Two identical seals keep the filler of a drone's spray tank tight. One lies between the neck and the rim of a strainer, the other between that rim and the cap.

What the seal must do:
- Fill a space of 2 mm once the cap is locked. The cap's ramps give 2.5 mm of travel for the two seals together.
- Seal on the neck's flat rim, 101 mm inside and 106 mm outside.
- Stay centred on a 99.8 mm spigot under the strainer, and on a 100 mm rib in the cap.
- Close with a light turn of the hand.
- Hold back sloshing liquid. The tank is vented, so the pressure stays below 0.1 bar.
- Withstand crop-protection liquids and hundreds of openings.
- 60,000 a year.

The pressure is tiny and the cap is turned by hand, so a solid rubber ring would be needlessly stiff. Closed-cell FKM sponge follows an uneven plastic rim under a light load, and its closed cells don't soak up liquid.

EPDM foam would do that too, and for much less money, but the oils and aromatic solvents in many crop-protection liquids swell the rubber itself. FKM resists them. I order the sponge in a soft grade, so that the cap turns by hand.

I take 3 mm sheet. In the 2 mm space it is squeezed by a third, which takes 1 mm of travel. The pair uses 2 mm of the 2.5 mm that the cap gives.

The bore is 100 mm, so the ring slips over the spigot and sits snugly on the cap's rib. The outside is 106 mm, flush with the neck, so nothing sticks out to be caught by the cap. That leaves a band 3 mm wide, of which 2.5 mm lies on the neck's rim. A flat ring needs no mould: a steel-rule die cuts it from the sheet.

The part in build123d (millimetres):

```python
"""Cap gasket."""

from build123d import *

GASKET = (106, 100, 3)  # closed-cell FKM sponge, soft grade


def rect(x0, x1, y0, y1, r=0):
    return [(x0, y0, r), (x1, y0, r), (x1, y1, r), (x0, y1, r)]


def outline(corners, plane=Plane.XY):
    """A sketch through corners (x, y) or (x, y, radius)."""
    with BuildSketch(plane) as sketch:
        with BuildLine():
            Polyline(*[p[:2] for p in corners], close=True)
        make_face()
        for x, y, r in (p for p in corners if len(p) > 2 and p[2]):
            fillet(sketch.vertices().sort_by_distance((x, y, 0))[0], r)
    return sketch.sketch


def turned(profile, mode=Mode.ADD, plane=Plane.XY, at=(0, 0)):
    """Revolves a profile of (r, z) about the plane's normal."""
    origin = plane.from_local_coords((*at, 0))
    revolve(outline(profile, Plane(origin, plane.x_dir, -plane.y_dir)), Axis(origin, plane.z_dir), mode=mode)


def ring(outside, inside, z0, z1, mode=Mode.ADD, plane=Plane.XY):
    turned(rect(inside / 2, outside / 2, z0, z1), mode, plane)


def make_washer(outside, inside, thick):
    with BuildPart() as washer:
        ring(outside, inside, 0, thick)
    return washer.part


result = make_washer(*GASKET)
```
